- Fixed axle on which a robot's camera head pans. Datum: the top face of the neck's floor; heights in mm.
- Floor: 14 thick, bore 30, with four M4 screws from below on a 44 circle.
- Two bearings 30 x 47 x 9, at 63 to 72 and 103 to 112. A locknut M30 x 1.5, 9 high, sets them from above.
- Slip ring, 22 in diameter and 40 long, goes in from below to end at 60, with an M3 set screw at its middle. Its leads go up and out at the top inside a tube, 12 in diameter, that starts at 62 and turns with the head.
- A 25 bore slip clutch is stacked from 127.35 to 153: disc spring below, circlip above. It presses with 1,550 N and turns a 4 x 4 x 10 key, centred at 147, with 6.5 N m.
- Load: 100 N sideways at 240, the head's top.
- 150 a year.

Bearings, locknut, clutch and slip ring all want exact diameters on one axis. I turn the spindle from C45 steel between chuck and centre; steel also suits the fine thread, the circlip's groove and the key.

Diameters fall toward the top, so everything slides on from there: 35 mm below the bearings, 30 at them, 28 under the disc spring, 25 in the clutch. The journals are 0.01 mm under size, so the inner rings slide and the locknut takes up the play.

The 22 mm bore stops at 60 mm, just below the lower bearing. Above it a 14 mm bore clears the leads' turning tube by 1 mm all round and leaves an 8 mm wall inside the bearings.

At the 54 mm flange, 100 N x 232 mm on a 35/22 mm section gives 6.5 MPa. The key carries 6.5 / 0.0125 = 520 N. Strength is ample; the neighbours set the sizes. A pilot, 6 mm long, centres the foot in the neck's floor.

The model, in build123d:

```python
"""Spindle. z = 0 is the underside of the neck's floor, where it stands on the neck plate: 14 below the brief's datum."""

import math
from build123d import *

KEY_B = 4
KEY_T1 = 2.5
CLIP_GROOVE = 23.9
CLIP_SLOT = 1.3
LEAD_IN = 0.5
TIGHT = 0.01
SHEET_T = 2
PLATE_Z, PLATE_T = 956, 6  # neck plate
PLATE_TOP = PLATE_Z + PLATE_T
NECK_FLOOR = 14
HEAD_Z = 1090
PAN_BEARING = (30, 47, 9)
PAN_SPAN = 40
UPPER_BEARING_Z = HEAD_Z - 11
LOWER_BEARING_Z = UPPER_BEARING_Z - PAN_SPAN
SPINDLE_FLANGE_D, SPINDLE_FLANGE_T, SPINDLE_PCD, SPINDLE_D, SPINDLE_BORE = 54, 8, 44, 35, 14
SPINDLE_PILOT = 30
SPINDLE_FOOT = NECK_FLOOR - 6
SPINDLE_SHOULDER = 28
SLIP_D = 22
SLIP_L = 40
SLIP_Z = 996
LOCKNUT = (45, 9)  # self-locking KMK6, M30 x 1.5
HEAD_FLOOR = 6
GEAR_FACE = 10
GEAR_BORE = 25
GEAR_HUB_L = 12
GEAR_KEY = 10
GEAR_PLAY = 0.03
CLUTCH_WASHER = (25.2, 50, SHEET_T)
DISC_FITTED = 1.65
BLOCK_H = 16
TO_FRONT = Plane.XZ.location


def sin(degrees):
    return math.sin(math.radians(degrees))


def cos(degrees):
    return math.cos(math.radians(degrees))


def lift(z):
    return Pos(0, 0, z)


def circle(pcd, z=0, start=45):
    return [Pos(pcd / 2 * cos(a + start), pcd / 2 * sin(a + start), z) for a in (0, 90, 180, 270)]


def round_body(angle, r, z=0):
    """Upright, at an angle from the front toward the right."""
    return Rot(0, 0, angle) * Pos(0, -r, z)


def outward(angle, r, z):
    return round_body(angle, r, z) * TO_FRONT


def holes(places, d, depth=None):
    with Locations(*places):
        Hole(d / 2, depth)


def spun(profile):
    """Revolves an outline of (radius, height) about z."""
    with BuildSketch(Plane.XZ) as half:
        Polygon(*profile, align=None)
    revolve(half.sketch, Axis.Z)


def keyway(place, length):
    """A DIN 6885 keyway in a shaft; the place is on its crown, x along it."""
    with BuildSketch(Plane(place)) as slot:
        SlotOverall(length, KEY_B)
    extrude(slot.sketch, -KEY_T1, mode=Mode.SUBTRACT)


C = LEAD_IN


def neck_z(z):
    return z - PLATE_TOP


PAN_GEAR_Z = HEAD_Z + HEAD_FLOOR + BLOCK_H
GEAR_TOP, GEAR_FOOT = GEAR_FACE / 2 + GEAR_HUB_L, -GEAR_FACE / 2 - CLUTCH_WASHER[2] - DISC_FITTED  # circlip and shoulder, from the middle of the worm wheel in the clutch
SEAT = (GEAR_BORE - GEAR_PLAY) / 2
NUT_Z = UPPER_BEARING_Z + PAN_BEARING[2]
SPINDLE_TOP = neck_z(PAN_GEAR_Z + GEAR_TOP + 3)
SPINDLE_THREAD = (neck_z(NUT_Z - 1), neck_z(NUT_Z + LOCKNUT[1] + 2))  # M30 x 1.5
PAN_JOURNAL = (PAN_BEARING[0] - TIGHT) / 2  # the inner rings slide, so that the locknut takes up the play
SPINDLE_PROFILE = [
    (SLIP_D / 2 + C, SPINDLE_FOOT), (SPINDLE_PILOT / 2 - C, SPINDLE_FOOT), (SPINDLE_PILOT / 2 - 0.02, SPINDLE_FOOT + C), (SPINDLE_PILOT / 2 - 0.02, NECK_FLOOR),
    (SPINDLE_FLANGE_D / 2 - C, NECK_FLOOR), (SPINDLE_FLANGE_D / 2, NECK_FLOOR + C), (SPINDLE_FLANGE_D / 2, NECK_FLOOR + SPINDLE_FLANGE_T),
    (SPINDLE_D / 2, NECK_FLOOR + SPINDLE_FLANGE_T), (SPINDLE_D / 2, neck_z(LOWER_BEARING_Z)), (PAN_JOURNAL, neck_z(LOWER_BEARING_Z)),
    (PAN_JOURNAL, SPINDLE_THREAD[1] - 1), (SPINDLE_SHOULDER / 2, SPINDLE_THREAD[1]), (SPINDLE_SHOULDER / 2, neck_z(PAN_GEAR_Z + GEAR_FOOT)),
    (SEAT, neck_z(PAN_GEAR_Z + GEAR_FOOT)), (SEAT, neck_z(PAN_GEAR_Z + GEAR_TOP)), (CLIP_GROOVE / 2, neck_z(PAN_GEAR_Z + GEAR_TOP)),
    (CLIP_GROOVE / 2, neck_z(PAN_GEAR_Z + GEAR_TOP) + CLIP_SLOT), (SEAT, neck_z(PAN_GEAR_Z + GEAR_TOP) + CLIP_SLOT),
    (SEAT, SPINDLE_TOP - C), (GEAR_BORE / 2 - C, SPINDLE_TOP), (SPINDLE_BORE / 2, SPINDLE_TOP),
    (SPINDLE_BORE / 2, neck_z(SLIP_Z + SLIP_L)), (SLIP_D / 2, neck_z(SLIP_Z + SLIP_L)), (SLIP_D / 2, SPINDLE_FOOT + C),
]
GEAR_KEY_AT = Pos(GEAR_BORE / 2, 0, GEAR_TOP - GEAR_HUB_L / 2) * Rot(0, 90, 0)  # from the middle of that worm wheel; the key lies inside the clutch's hub
SLIP_SCREW = outward(180, SPINDLE_D / 2, SLIP_Z + SLIP_L / 2)

with BuildPart() as spindle:
    spun(SPINDLE_PROFILE)
    keyway(lift(neck_z(PAN_GEAR_Z)) * GEAR_KEY_AT, GEAR_KEY)
    holes(circle(SPINDLE_PCD, NECK_FLOOR), 4, SPINDLE_FLANGE_T + 1)
    holes([lift(-PLATE_TOP) * SLIP_SCREW], 3, 9)

result = spindle.part
```
